A gripping prosthetic hand must let go without power when its wearer presses from below, through soft covers, with 70 N at most. Design the catch. Zero is its 3 mm pivot pin; x toward the wrist, z up. It holds a hardened 3 mm pin, centred at x -7, z -0.2, which pulls toward -x with 550 N. It must snap over that pin again when the two are pushed together. The carrier's slot is 3.2 mm wide with a flat roof at z = 3.5; the slot round the pin is 3.6 wide and ends at x = -12.5. A 4.5 mm spring bears down on it at x 8, z -3, with 11 to 16 N. A plate lies between z = -9.5 and -12.5. As the catch travels 12.6 mm along it, its opening always leaves x = 7 to 24.4 free; it ends 2.5 mm from the catch's midplane on one side and is open on the other. We build 100 a year.

The hook slides off a hard pin under full load, so I need a hard, smooth face on a tough core: 16MnCr5, milled, case-hardened 0.3 mm deep to 58 HRC, with the 3.05 mm bore ground afterwards. It is 3 mm thick to run in the slot. The hook reaches 0.8 mm past the pin's middle, and its sloping nose rides over the pin to snap in. The pull passes 0.2 mm below the pivot, so it draws the hook shut.

Under the pin the neck is 4.8 mm deep: 550 x 4.2 / 11.5 + 550 / 14.4 = 240 MPa, before the peak in its 1.6 mm corner. The button, 9 x 8 mm, sits 15 mm out, and at a friction of 0.1 needs about 51 N. It widens only toward the opening's free side and is tilted 17 degrees, so it ends level when pressed. Two flats on top meet the roof and limit the swing to those 17 degrees.

The model, in CadQuery:

```python
"""Release lever, drawn lying on its side: zero is the pivot, y here is the brief's z, and the button widens toward -z here. Its button tips the hook off the pin; the ramp of its nose rides over that pin again when the two are pushed together."""

import math
import cadquery as cq

PIN_D = 3
NUT_H = 7
LATCH_SWING = 17
LEVER_T = 3
LEVER_BORE = 3.05
CATCH_AT = (-7, -0.2)
HOOK_PLAY, HOOK_BITE, HOOK_LAND, THROAT_ROOM = 0.15, 0.8, 0.7, 0.3  # the hook reaches HOOK_BITE past the pin's middle
LEVER_BELLY = [(-12, -2.2, 1), (-10.5, -6.7, 3), (7.5, -7, 4)]
LEVER_HEEL, LEVER_HORN, THROAT_BACK, LEVER_CORNER, LEVER_EDGE = 4.1, -3.6, -4.8, 1.6, 0.4  # heel and horn stop it on the roof of the carrier's slot
BUTTON_AT, BUTTON_L, BUTTON_W, BUTTON_H = (15, -15.3), 9, 8, 3  # the lever's foot, under the plate
SPRING_AT = (8, -3)
SPRING_D = 4.5


def polar(r, degrees, centre=(0, 0)):
    return centre[0] + r * math.cos(math.radians(degrees)), centre[1] + r * math.sin(math.radians(degrees))


def outline(z, *marks):
    """A closed wire of lines and arcs at height z, anticlockwise. A mark is a corner (x, y, radius)."""
    corners = []
    for before, mark, after in zip(marks[-1:] + marks[:-1], marks, marks[1:] + marks[:1]):
        corner = cq.Vector(*mark[:2])
        back = (cq.Vector(*before[:2]) - corner).normalized()
        ahead = (cq.Vector(*after[:2]) - corner).normalized()
        cut = mark[2] / math.tan(back.getAngle(ahead) / 2)
        corners.append((corner + back * cut, corner + ahead * cut))
    wire = cq.Workplane("XY", origin=(0, 0, z)).moveTo(corners[0][1].x, corners[0][1].y)
    for start, end in corners[1:] + corners[:1]:
        wire = wire.lineTo(start.x, start.y).tangentArcPoint((end.x, end.y), relative=False)
    return wire.close()


CATCH_Z = CATCH_AT[1]
ROOF = NUT_H / 2
HOOK_FACE, HOOK_TOP, THROAT = CATCH_AT[0] - PIN_D / 2 - HOOK_PLAY, CATCH_Z + HOOK_BITE, CATCH_Z - PIN_D / 2 - THROAT_ROOM
BUTTON = [(*polar(up, 90 - LATCH_SWING, polar(along * BUTTON_L / 2, -LATCH_SWING, BUTTON_AT)), 1) for along, up in ((-1, 0), (1, 0), (1, BUTTON_H), (-1, BUTTON_H))]
CROWN_X = ROOF * math.tan(math.radians(LATCH_SWING / 2))
LEVER_OUTLINE = (*LEVER_BELLY, *BUTTON[:3], (SPRING_AT[0] + SPRING_D, SPRING_AT[1], 3), (LEVER_HEEL, SPRING_AT[1], LEVER_CORNER),
                 (LEVER_HEEL, ROOF - (LEVER_HEEL - CROWN_X) * math.tan(math.radians(LATCH_SWING)), LEVER_EDGE), (CROWN_X, ROOF, 12), (LEVER_HORN, ROOF, LEVER_EDGE),
                 (THROAT_BACK, THROAT, LEVER_CORNER), (HOOK_FACE, THROAT, LEVER_CORNER), (HOOK_FACE, HOOK_TOP, LEVER_EDGE), (HOOK_FACE - HOOK_LAND, HOOK_TOP, LEVER_EDGE))

lever = (
    outline(0, *LEVER_OUTLINE).extrude(LEVER_T / 2, both=True)
    .union(outline(LEVER_T / 2, *BUTTON).extrude(-BUTTON_W))
    .faces(">Z").workplane(origin=(0, 0, 0))
    .cskHole(LEVER_BORE, LEVER_BORE + 2 * 0.2, 90)
)

result = lever
```
